We need the top cover of a 52 V drone battery that is carried by its handle and left out in the rain.

Datum: the pack's middle, on top of its plastic deck.
- Deck outline: 296 × 160 mm, plus a tongue 88 mm wide that runs back to y = −128. A soft 1.5 mm gasket follows the edge.
- M5 screws into the case at (±128, ±65).
- Handle: M5 screws with nuts at (±118, 0). The pack weighs about 12 kg.
- Push button, M19 thread, at (0, −52); it reaches 14 mm below its seat.
- Live copper bars under the button reach 4.8 mm above the deck; their screw heads further back reach 7.6 mm.
- The power plug's two 2.9 mm self-tapping screws come up from below at (±28, −107).

It must not feed a fire. 30,000 a year.

The cover is a shallow shell with 2.5 mm walls, injection-moulded in PC-ABS. The V0 grade puts itself out, and the blend is tough when a pack is knocked.

Its edge stops 1 mm above the deck while four 15 mm bosses reach right down to it. The bosses take the screws' force, and the 1.5 mm gasket is always squeezed to 1 mm. Rain can stand in the open wells above these screws and creep down past them, so they go in with sealant, as do the handle's.

The flat top lies 16.8 mm above the deck. A button seated there would reach down to 2.8 mm and touch the live bars at 4.8. So a panel around it is raised by 11 mm, which leaves 9 mm between them. Two low ribs guard the button from a careless knock. They are 32 mm long, so that they end on the panel: at 36 mm their rear ends would overhang its rounded side by 1 mm and catch in the mould.

Lifting puts 60 N on each handle screw. There the top is thickened to 4.5 mm, with room for the nut below. Two slim bosses over the tongue take the plug's screws.

The part in build123d (millimetres):

```python
"""Battery head. x and y count from the pack's middle; the top of the deck lies at z = 632.2, not at 0."""

import math
from build123d import *

CUT = Mode.SUBTRACT
SIDES = (1, -1)
MOULD_DRAFT = 1
WALL = 2.5
CLEAR = {3: 3.4, 4: 4.5, 5: 5.5, 6: 6.6, 8: 8.5}  # clearance holes


def four(x, y):
    return [(x, y), (-x, y), (-x, -y), (x, -y)]


REAR_Z = (541, 630)
BATTERY_Y = -236
BATTERY_Z = (397, REAR_Z[1])
BATTERY_SCREWS = four(128, 65)
HEAD_TOP = 649
PLUG_Y = -343
PLUG_SCREWS = (-28, 28)
HANDLE_X = 118
HANDLE_SEAT = 4.5
HEAD_HALF = 148
SEAL_GAP = 1
PACK_DECK = BATTERY_Z[1] + 2.2
HEAD_PLAN = [(44, PLUG_Y - BATTERY_Y - 21), (44, -80), (HEAD_HALF, -80), (HEAD_HALF, 80)]


def rect(x0, x1, y0, y1):
    return [(x0, y0), (x1, y0), (x1, y1), (x0, y1)]


def centred(width, height, x=0, y=0):
    return rect(x - width / 2, x + width / 2, y - height / 2, y + height / 2)


def both_x(half):
    """An outline that is symmetric in x, from its right half."""
    return [*half, *[(-p[0], *p[1:]) for p in half[::-1]]]


def slope(angle):
    return math.tan(math.radians(angle))


def each_side(value, points):
    return value if isinstance(value, list) else [value] * len(points)


def corners(points, radius=0, inset=0):
    """The corners (x, y[, radius]) of an outline whose sides are drawn in by inset: start, middle, end and signed radius of each rounding."""
    spots, insets, out = [Vector(*p[:2]) for p in points], each_side(inset, points), []
    hand = math.copysign(1, sum(a.cross(b).Z for a, b in zip(spots, spots[1:] + spots[:1])))
    for k, spot in enumerate(spots):
        a, b = (spot - spots[k - 1]).normalized(), (spots[(k + 1) % len(spots)] - spot).normalized()
        turn, r = a.cross(b).Z, points[k][2] if len(points[k]) > 2 else radius
        spot = spot + (b * insets[k - 1] - a * insets[k]) * (hand / turn)
        r = r and max(r - math.copysign(1, turn * hand) * min(insets), r / 3)
        half = math.acos(a.dot(b)) / 2
        out.append((spot - a * (r * math.tan(half)), spot + (b - a).normalized() * (r / math.cos(half) - r), spot + b * (r * math.tan(half)), math.copysign(r, turn)))
    return out


def sketch(points, radius=0, inset=0, plane=Plane.XY):
    """A face of straight sides and rounded corners."""
    bends = corners(points, radius, inset)
    edges = []
    for (start, middle, end, r), following in zip(bends, bends[1:] + bends[:1]):
        edges += [Edge.make_three_point_arc(start, middle, end)] if r else []
        edges.append(Edge.make_line(end, following[0]))
    return plane * Face(Wire(edges))


def pad(points, z0, z1, draft=0, radius=0, edge=0, inset=0, plane=Plane.XY, mode=Mode.ADD):
    """Extrudes an outline from z0 to z1, narrowing by the draft; edge rounds the far end. Draft and inset may differ from side to side."""
    far = [i + slope(d) * abs(z1 - z0) for i, d in zip(each_side(inset, points), each_side(draft, points))]
    base = sketch(points, radius, inset, plane.offset(z0))
    if draft:
        solid = loft([base, sketch(points, radius, far, plane.offset(z1))], ruled=True, mode=Mode.PRIVATE).solid()
    else:
        solid = extrude(base, z1 - z0, dir=plane.z_dir, mode=Mode.PRIVATE).solid()
    if edge:
        solid = solid.fillet(edge, level_edges(solid, z1, plane))
    return solid if mode == Mode.PRIVATE else add(solid, mode=mode)


def level_edges(solid, z, plane=Plane.XY):
    return [e for e in solid.edges() if all(abs((e @ t - plane.origin).dot(plane.z_dir) - z) < 1e-4 for t in (0, 0.5, 1))]


def turned(profile, at=(0, 0), plane=Plane.XY, mode=Mode.ADD, arc=360):
    """Revolves a profile of (radius, z[, rounding]) about the plane's normal through at."""
    origin = plane.from_local_coords((*at, 0))
    return revolve(sketch(profile, plane=Plane(origin, plane.x_dir, -plane.y_dir)), Axis(origin, plane.z_dir), arc, mode=mode)


def bosses(spots, d, z0, z1, draft=0, plane=Plane.XY, mode=Mode.ADD):
    """Round bosses from z0, d across where they end at z1."""
    boss = turned([(0, z0), (d / 2 + slope(draft) * abs(z1 - z0), z0), (d / 2, z1), (0, z1)], mode=Mode.PRIVATE)
    add([plane * Pos(*spot) * boss for spot in spots], mode=mode)


def holes(spots, d, z0, z1, draft=0, plane=Plane.XY):
    """Holes from their mouth at z0, d across at z1."""
    bosses(spots, d, z0, z1, draft, plane, CUT)


rim, nose = PACK_DECK, PLUG_Y - BATTERY_Y
with BuildPart() as head:
    for mode, t in ((Mode.ADD, 0), (CUT, WALL)):
        pad(both_x(HEAD_PLAN), rim + SEAL_GAP, HEAD_TOP - t, 2, 8, 4 - t, inset=t, mode=mode)
        pad(centred(124, 46, 0, -48), HEAD_TOP - 4, HEAD_TOP + 11 - t, 8, 8, 3.5 - t, inset=t, mode=mode)  # panel with the switch
    for x in (-30, 30):
        pad(centred(2, 32, x, -52), HEAD_TOP + 9, HEAD_TOP + 14, 2)  # guards beside the switch; they end on the panel, without an undercut
    bosses(BATTERY_SCREWS, 15, HEAD_TOP - WALL, rim, MOULD_DRAFT)
    holes(BATTERY_SCREWS, 10.5, HEAD_TOP, rim + 3, MOULD_DRAFT)
    holes(BATTERY_SCREWS, CLEAR[5], rim, rim + 3)
    handle, plug = [(s * HANDLE_X, 0) for s in SIDES], [(x, nose) for x in PLUG_SCREWS]
    for side in SIDES:
        pad(rect(side * (HANDLE_X - 14), side * 146.5, -16, 16), HEAD_TOP - WALL, HEAD_TOP - HANDLE_SEAT, 3, 1)
    holes(handle, CLEAR[5], HEAD_TOP, HEAD_TOP - HANDLE_SEAT, 0.6)
    bosses(plug, 6, HEAD_TOP - WALL, rim, 0.5)
    holes(plug, 2.2, rim, rim + 12, 0.5)
    holes([(0, -52)], 19.2, HEAD_TOP + 11, HEAD_TOP + 11 - WALL)

result = head.part
```
